This housing holds a slit valve's twin-cylinder air actuator behind flange and heat barrier. Millimetres from the front face's centre; x across, y back, z up:

- Flange: M6 screws, x ±22.5, z ±15; 5 mm dowels, x ±32.
- Keys must reach M8 bolts: x ±35 and ±100, z ±16.
- Shafts: x ±62.5. On each: 40 bellows to y 77; 32 bush, y 79 to 101, 37 head behind; 40 piston, y 116 to 161, moving 50 back, seal 41 loose; 42 cap spigot from y 212.
- Lock pins, 6 with 14 heads: y 124.6 both sides, 202.85 left.
- Reed switches: x -30, y 124.5 and 187.5; D-sub behind.
- Two G1/8 ports, right: one serves both pistons' fronts, one their backs.

Air at 6 bar, 60 °C. Gate load: 1,000 N down at y -150. Room 254 x 300 x 55 high, fittings included. Keep it light; 400 a year.

Cylinders, bellows chambers and airways share one body, milled from 6061-T6. At 400 a year a casting would need tooling and risk porous airways.

Bush seats and cylinders are bored from the rear in one set-up, so bush and piston share an axis. The last 20 mm opens to 42 mm, which takes the loose piston seal past the rear air and lock holes uncut. In a height of 48 mm that leaves 3 mm of wall above, at 0.6 MPa x 21 / 3 = 4.2 MPa.

The lock pins' heads lie in side rails, 18 mm high to pass between the outer M8 heads. Pockets above and below open the inner bolts to a key.

Straight 4.2 mm drillings reach both cylinders. The front port's 8.8 mm core hole ends only 2.5 mm from the bellows chamber, so its last millimetres are end-milled flat: at the full 14 mm depth, the 2.6 mm point of a 118° drill would break through. Wells between the cylinders save weight, but leave a 12 mm rib round the front cross drilling and stop short of the rear one. Hard anodising protects the bores and pin holes from wear.

The room's width decides the air fittings. The rails span 200 mm, and the left lock covers and their screws add 14 mm, which leaves 40 mm on the right. Straight throttles with elbows on them would stand 44.5 mm off the rail: 258.5 mm in all, or 4.5 mm over. So the designer of the air fittings is asked for elbow throttles that stand at most 40 mm off the rail with their needle screws wound out. The G1/8 ports take them as they are.

The part in FreeCAD (millimetres):

```python
"""Housing."""

import FreeCAD as App
import Part
from FreeCAD import Vector
from math import radians, tan

height = 48
flange_t = 16
edge_break = 0.5
axes = (-62.5, 62.5)
inner_bolt_x = 35
tie_clear = 6.6
ties = [(x, z) for x in (-22.5, 22.5) for z in (-15, 15)]
dowel_d = 5
dowel_depth = 8
dowel_spare = 1.5
dowels = [(-32, 0), (32, 0)]
barrier_t = 5
stroke, overrun = 50, 1  # the chamber's seat stops the gate short by the overrun
lead, lead_rise = 2, 0.7  # lead-in for seals
housing_w, housing_l = 172, 219
relief_x, relief_l, relief_depth, pocket_r = (17, 56), 60, 2, 5.5
slot_w, slot_depth, tie_seat = 14, 15, 12  # room for the inner M8 bolts, the housing screws and their keys
bore_d, chamber_d, chamber_l, breather_d, breather_y = 40, 42, 79, 3, 70
entry_d, entry_l = 42, 20  # the piston seal passes the rear cross holes untouched
rail_x, rail_h, airway_x, airway_d = 100, 18, 87.5, 4.2
open_port_y = 48
cross_y = 104
port_d = 9.73  # G1/8, for elbow throttles that stand at most 40 off the rail
port_core = 8.8
port_thread = 10.4
port_drill = 14  # end-milled flat: a drill's point would break into the bellows chamber
plug_d, plug_thread = 5, 8
well_w, well_ys, well_z, well_r = 44, ((68, 98), (110, 197)), 20, 8.5  # cored out for weight
bay_w, bay_y, bay_z = 76, (73, 208), -5
rebate_w = 80
rebate_y = (63, 216)
rebate_z = -20.5
lid_screws = [(x, y) for x in (-35, 35) for y in (68, 211)]
small_screw = 3
small_thread = 7
small_drill = 9
window_w, window_h, window_r, socket_z, posts = 20, 11.4, 2.5, -12, (-12.5, 12.5)  # D-sub 9 cut-out
bush_d = 32
bush_l = 22
bush_head_t = 14
bush_gland_d, bush_gland_l = 34.3, 3.6  # under the head of the bush; the air keeps the O-ring on its floor
gland_lead, gland_lead_angle = 1.5, 20  # its lead-in to ISO 3601-2, with the edges rounded by tumbling
piston_l = 45
magnet_groove = (33, 13, 4)
buffer_t = 2
buffer_sunk = 1
cap_pitch = 37
cap_screw = 4
cap_thread = 10.5
cap_drill = 13
hook_l = 4
shut_backlash, open_backlash = 0.6, 1.15  # from hook to pin, with the gate on the chamber's seat and with the buffers on the caps
pin_d = 6
pin_stop_t = 0.5
pin_head_t = 6
lock_d = 14
lock_lift = 3.5
feed_d, feed_z = 2, 5.5  # leads the cylinder's air under the pin's head
cover_holes = [(-10.5, 0), (10.5, 0)]
switch_x = -30
switch_holes = [(3.5, -5.5), (3.5, 5.5)]
switch_beyond = 6.5
clip_at, clip_arm = (26, 166), 7
top = height / 2
housing_y = flange_t + barrier_t
bush_y = housing_y + chamber_l
piston_y = bush_y + bush_l + bush_head_t + buffer_t - buffer_sunk
cylinder_l = housing_l - chamber_l - bush_l
gland_mouth_d = bush_gland_d + 2 * gland_lead * tan(radians(gland_lead_angle))
pin_at = hook_l + pin_d / 2
shut_lock_y = piston_y - housing_y + overrun + pin_at + shut_backlash
open_lock_y = shut_port_y = piston_y - housing_y + stroke + piston_l - pin_at - open_backlash
locks = {"left shut lock": (-1, shut_lock_y), "right shut lock": (1, shut_lock_y), "open lock": (-1, open_lock_y)}
lock_depth = pin_stop_t + pin_head_t + lock_lift
switch_ys = [piston_y - housing_y + magnet_groove[1] + magnet_groove[2] / 2 + travel for travel in (-switch_beyond, stroke + switch_beyond)]
switch_screws = [(switch_x + dx, y + dy) for y in switch_ys for dx, dy in switch_holes]
clip_screw = (clip_at[0] + clip_arm, clip_at[1])
cap_holes = [(i * cap_pitch / 2, j * cap_pitch / 2) for i in (-1, 1) for j in (-1, 1)]
cap_screws = [(x + dx, dz) for x in axes for dx, dz in cap_holes]
bores = [(x, 0) for x in axes]
ports = [(open_port_y, 0), (shut_port_y, 0)]
slot_x, from_front = (inner_bolt_x - slot_w / 2, inner_bolt_x + slot_w / 2), -2 * pocket_r
bolt_pockets = {"key relief": (relief_x, (from_front, relief_l), relief_depth),  # spans in x and y, and depth
                "key room": ((relief_x[0], slot_x[1]), (tie_seat, relief_l), slot_depth),
                "bolt slot": (slot_x, (from_front, tie_seat + slot_w), slot_depth),
                "screw seat": ((relief_x[0] - pocket_r, slot_x[1]), (tie_seat, tie_seat + slot_w), slot_depth)}
tap_drill = {3: 2.5, 4: 3.3, 5: 4.2, 6: 5, 8: 6.8, port_d: port_core}
ream_stock = 0.2


def across(y):
    """The plane across the stroke at y: sketches in (x, z), its normal towards the gate."""
    return App.Placement(Vector(0, y, 0), App.Rotation(Vector(1, 0, 0), 90))


def rail(side, y):
    """The face of the left (-1) or right (1) rail, with its origin at y and its normal outward."""
    turn = App.Rotation(Vector(0, side, 0), Vector(0, 0, 1), Vector(side, 0, 0), "ZXY")
    return App.Placement(Vector(side * rail_x, y, 0), turn)


def level(z):
    """The horizontal plane at z, its normal upward."""
    return App.Placement(Vector(0, 0, z), App.Rotation())


def holes(part, plane, places, d, depth):
    """Round holes from a plane; a negative depth goes against its normal."""
    tools = [Part.makeCylinder(d / 2, abs(depth), Vector(x, y, 0), Vector(0, 0, depth)) for x, y in places]
    return part.cut([tool.transformed(plane.toMatrix()) for tool in tools])


def tapped(part, plane, places, d, thread, drill):
    part = holes(part, plane, places, d, thread)
    return holes(part, plane, places, tap_drill[d], drill)


def lead_ins(part, plane, places, mouth_d, angle, depth):
    """Conical mouths that narrow from a plane, with the angle between wall and axis."""
    end_r = mouth_d / 2 - abs(depth) * tan(radians(angle))
    tools = [Part.makeCone(mouth_d / 2, end_r, abs(depth), Vector(x, y, 0), Vector(0, 0, depth)) for x, y in places]
    return part.cut([tool.transformed(plane.toMatrix()) for tool in tools])


def pocket(part, plane, x_span, y_span, r, depth):
    """A pocket with rounded corners from a plane; a negative depth goes against its normal."""
    (x0, x1), (y0, y1) = x_span, y_span
    tool = Part.makeBox(x1 - x0, y1 - y0, abs(depth), Vector(x0, y0, min(depth, 0)))
    corners = [e for e in tool.Edges if abs(e.Vertexes[0].Z - e.Vertexes[1].Z) > 0.001]
    tool = tool.makeFillet(r, corners)
    return part.cut(tool.transformed(plane.toMatrix()))


front, rear, side = across(0), across(housing_l), rail(1, 0)
housing = Part.makeBox(housing_w, housing_l, height, Vector(-housing_w / 2, 0, -top))
rails = Part.makeBox(2 * rail_x, housing_l, rail_h, Vector(-rail_x, 0, -rail_h / 2))
housing = housing.fuse(rails).removeSplitter()

# Bellows chambers, bush seats and cylinders
housing = holes(housing, front, bores, chamber_d, -chamber_l)
housing = holes(housing, rear, bores, bush_d, housing_l)
housing = holes(housing, rear, bores, bush_gland_d, cylinder_l + bush_gland_l)
housing = lead_ins(housing, across(housing_l - cylinder_l), bores, gland_mouth_d, gland_lead_angle, gland_lead)
for d, mouth, depth in ((entry_d, 0, entry_l), (bore_d, entry_l, cylinder_l)):
    housing = holes(housing, rear, bores, d, depth)
    housing = lead_ins(housing, across(housing_l - mouth), bores, d + 2 * lead_rise, 30, lead)
housing = holes(housing, level(0), [(x, breather_y) for x in axes], breather_d, -top)

# Bolt pockets, above and below
for way in (1, -1):
    for (x0, x1), y_span, depth in bolt_pockets.values():
        for x_span in ((x0, x1), (-x1, -x0)):
            housing = pocket(housing, level(way * top), x_span, y_span, pocket_r, -way * depth)

# Wells, switch bay and the rebate of their lid
wells = [(well_w, span, well_z, well_r) for span in well_ys]
for width, y_span, floor, r in (*wells, (bay_w, bay_y, bay_z, pocket_r), (rebate_w, rebate_y, rebate_z, pocket_r)):
    housing = pocket(housing, level(-top), (-width / 2, width / 2), y_span, r, top + floor)
housing = pocket(housing, rear, (-window_w / 2, window_w / 2), (socket_z - window_h / 2, socket_z + window_h / 2),
                 window_r, housing_l - bay_y[1])

# Airways: the front port feeds both rod sides, the rear port both cap sides
housing = tapped(housing, side, ports, port_d, -port_thread, -port_drill)
housing = holes(housing, side, [(cross_y, 0), (shut_port_y, 0)], airway_d, axes[0] - rail_x + 2 * axes[1] if False else axes[0] - rail_x)
housing = holes(housing, front, [(airway_x, 0)], airway_d, -cross_y - airway_d)
housing = holes(housing, side, [(cross_y, 0)], plug_d, -plug_thread)
housing = holes(housing, front, [(airway_x, 0)], plug_d, -plug_thread)

# End locks
for face in [rail(*place) for place in locks.values()]:
    housing = holes(housing, face, [(0, 0)], lock_d, -lock_depth)
    housing = lead_ins(housing, face, [(0, 0)], lock_d + 2 * edge_break, 30, -lead)
    housing = holes(housing, face, [(0, 0)], pin_d, axes[1] - rail_x)
    housing = holes(housing, face, [(0, feed_z)], feed_d, axes[1] - rail_x)
    housing = tapped(housing, face, cover_holes, small_screw, -small_thread, -small_drill)

# Fixings
housing = holes(housing, front, ties, tie_clear, -tie_seat)
housing = holes(housing, front, dowels, dowel_d, -dowel_depth)
housing = holes(housing, front, dowels, dowel_d - ream_stock, -dowel_depth - dowel_spare)
housing = tapped(housing, rear, cap_screws, cap_screw, cap_thread, cap_drill)
housing = tapped(housing, rear, [(x, socket_z) for x in posts], small_screw, small_thread, small_drill)
housing = tapped(housing, level(rebate_z), lid_screws, small_screw, small_thread, small_drill)
housing = tapped(housing, level(bay_z), switch_screws + [clip_screw], small_screw, small_thread, small_drill)

result = housing.removeSplitter()
Part.show(result)
```
